Two short pins hang a tilt cylinder between a pair of fixed lugs; please design the pin.

Start from the lug's outer face. The lug is 20 thick, has a 30 mm reamed bore, and its eye is 70 across. Two M8 threads go right through the lug, 24 mm to each side of the bore's centre. Then comes a gap of 1.5, then the cylinder's side, with a bushed blind socket of 30 mm bore, 18 deep. The cylinder sits in place before the pins go in, and the only way in is from outside the lugs.

The cylinder rocks by less than half a degree in service. Each pin carries 13.5 kN across its axis, and 25.5 kN if the relief valve opens. It must neither creep out nor turn in the lug, and a fitter must be able to draw it for a cylinder change. Volume: 600 a year.

Since the socket is blind, no pin can run right through, so each is a stub with a flange that stays outside. The shank is 37.5 mm long: lug, gap and 16 mm of the 18 mm socket. That leaves 2 mm at the socket's floor, for the cylinder can drift 1.5 mm towards either lug; with only 1 mm there, a pin would bottom first.

The load acts 9.5 mm beyond the lug's inner face. 13.5 kN there makes 128 N m and 48 MPa in the 30 mm shank, and 91 MPa at the relief setting.

The flange is 66 mm across, inside the lug's eye, and 12 mm thick. Two 9 mm holes, 48 mm apart, take M8 screws into the lug; they stop the pin from both turning and creeping. With the screws out, though, the flange lies flat on the lug, and plain holes alone would give a fitter nothing to draw a stuck pin by. So the flange also has two M8 threads right through, midway between the holes on the same 48 mm circle: the pin's own screws, 25 mm long, jack it 13 mm out there, and a lever then fits behind the flange.

I turn it from C45, then induction harden and grind the shank to 29.96 mm, as the socket's bush rocks on it. A 1 mm chamfer finds the bores. The wheel can't grind into the sharp corner at the flange, and what it leaves there would hold the flange off the lug. So the shank has a groove beside the flange, 3 mm wide and 0.3 mm deep, for the wheel to run out in.

CAD program (FreeCAD, mm):

```python
"""Pivot pin."""

import FreeCAD as App
import Part
from FreeCAD import Vector

SIDES = (-1, 1)  # the flange has a screw hole on each side of the shank
CLEAR = {3: 3.4, 4: 4.5, 5: 5.5, 6: 6.6, 8: 9, 10: 11, 12: 13.5, 16: 17.5}  # clearance holes; a hole at a screw's own size is tapped
PIN_FIT = 0.04  # a pin or shaft that slides in is this much under its bore
LEAD_IN = 1  # chamfer on shaft ends
PLATE_T = 20
TILT_HALF = 55
PIVOT_D, PIVOT_GRIP, PIVOT_FLANGE, PIVOT_FLANGE_T, PIVOT_PITCH, PIVOT_LUG_X = 30, 16, 66, 12, 48, TILT_HALF + 1.5  # the grip leaves 2 of the socket's 18 free, for the cylinder can drift 1.5
RELIEF_W, RELIEF_DEPTH = 3, 0.3  # the grinding wheel runs out in this groove beside the flange


def holes(diameter, spots):
    """Cylinders that cut holes at spots (x, y) right through the flange."""
    return [Part.makeCylinder(diameter / 2, PIVOT_FLANGE_T + 2, Vector(x, y, -PIVOT_FLANGE_T - 1)) for x, y in spots]


def turned(points):
    """Revolves a half section (radius, z) about z."""
    corners = [Vector(r, 0, z) for r, z in points]
    face = Part.Face(Part.makePolygon(corners + corners[:1]))
    return face.revolve(Vector(0, 0, 0), Vector(0, 0, 1), 360)


radius, length = (PIVOT_D - PIN_FIT) / 2, PLATE_T + PIVOT_LUG_X - TILT_HALF + PIVOT_GRIP
pin = turned([
    (0, -PIVOT_FLANGE_T),
    (PIVOT_FLANGE / 2 - 0.5, -PIVOT_FLANGE_T),
    (PIVOT_FLANGE / 2, 0.5 - PIVOT_FLANGE_T),
    (PIVOT_FLANGE / 2, 0),
    (radius - RELIEF_DEPTH, 0),
    (radius - RELIEF_DEPTH, RELIEF_W),
    (radius, RELIEF_W),
    (radius, length - LEAD_IN),
    (radius - LEAD_IN, length),
    (0, length),
])
pin = pin.cut(holes(CLEAR[8], [(s * PIVOT_PITCH / 2, 0) for s in SIDES]))
pin = pin.cut(holes(8, [(0, s * PIVOT_PITCH / 2) for s in SIDES]))  # threads in which the pin's own screws jack it out

result = pin
Part.show(result)
```
